The sensor box on the front of our crawler is a printed plastic base with a printed lid, and it should survive a short dip (IP67). I need the seal for the joint.

The box is 125 x 68 mm outside with 11 mm corner radii. Its walls are 3 mm thick. Four screws go through round bosses of 5.5 mm radius, at 40 mm either side of the middle and 28 mm in front and behind. Round each screw the lid has a collar, 5.6 mm across, that lands on the base and holds the gap at 1.6 mm. The faces are as printed, so slightly rough. The lid gets opened for repairs, between 0 and 50 °C. 100 a year.

Printed faces are too rough for a thin hard seal, and a 3 mm wall has no room for an O-ring groove. A flat gasket over the full width of the wall suits both.

I take silicone sheet, 2 mm thick. The collars stop the lid at 1.6 mm, so the gasket is squeezed by 20% at the screws, however hard they are pulled.

The outline follows the wall and runs round the four bosses, with 1.5 mm fillets where they meet. The holes are 6.4 mm against collars of 5.6, which gives the squeezed rubber 0.4 mm to spread. The narrowest place, inside each screw, is still 2.3 mm wide.

It is laser-cut in one piece, so there is no joint to leak and no die to pay for.

CAD program (OpenSCAD, mm):

```openscad
// Probe gasket, for the sensor box.
//
// The box's middle is at X = 0, Y = -142, and its front looks toward -Y. The gasket's underside is at Z = 0.

$fn = 96;

SIDES = [1, -1];  // left, right
PROBE_W = 125;
PROBE_Y = [-176, -108];
PROBE_CORNER = 11;
SEAM_T = 2;
PROBE_WALL = 3;
SPACER_HOLE = 6.4;
PROBE_SCREWS = [for (s = SIDES, y = [-170, -114]) [s * 40, y]];
PROBE_BOSS_R = 5.5;
PROBE_FILLET = 1.5;
eps = 0.01;

// The rectangle from a[0] to a[1] by b[0] to b[1].
module span(a, b, radius) {
    translate([a[0] + radius, b[0] + radius])
        offset(r = radius)
            square([a[1] - a[0] - 2 * radius, b[1] - b[0] - 2 * radius]);
}

module probe_plan(inset = 0) {
    span([inset - PROBE_W / 2, PROBE_W / 2 - inset],
         [PROBE_Y[0] + inset, PROBE_Y[1] - inset],
         PROBE_CORNER - inset);
}

// The inside of base, gasket and lid at the seam, round a boss for each screw.
module probe_room() {
    offset(r = PROBE_FILLET) offset(delta = -PROBE_FILLET)
        difference() {
            probe_plan(PROBE_WALL);
            for (p = PROBE_SCREWS)
                translate(p) circle(r = PROBE_BOSS_R);
        }
}

module probe_rim() {
    difference() {
        probe_plan();
        probe_room();
    }
}

module gasket() {
    difference() {
        linear_extrude(height = SEAM_T) probe_rim();
        for (p = PROBE_SCREWS)
            translate([p[0], p[1], -eps])
                cylinder(d = SPACER_HOLE, h = SEAM_T + 2 * eps);
    }
}

gasket();
```
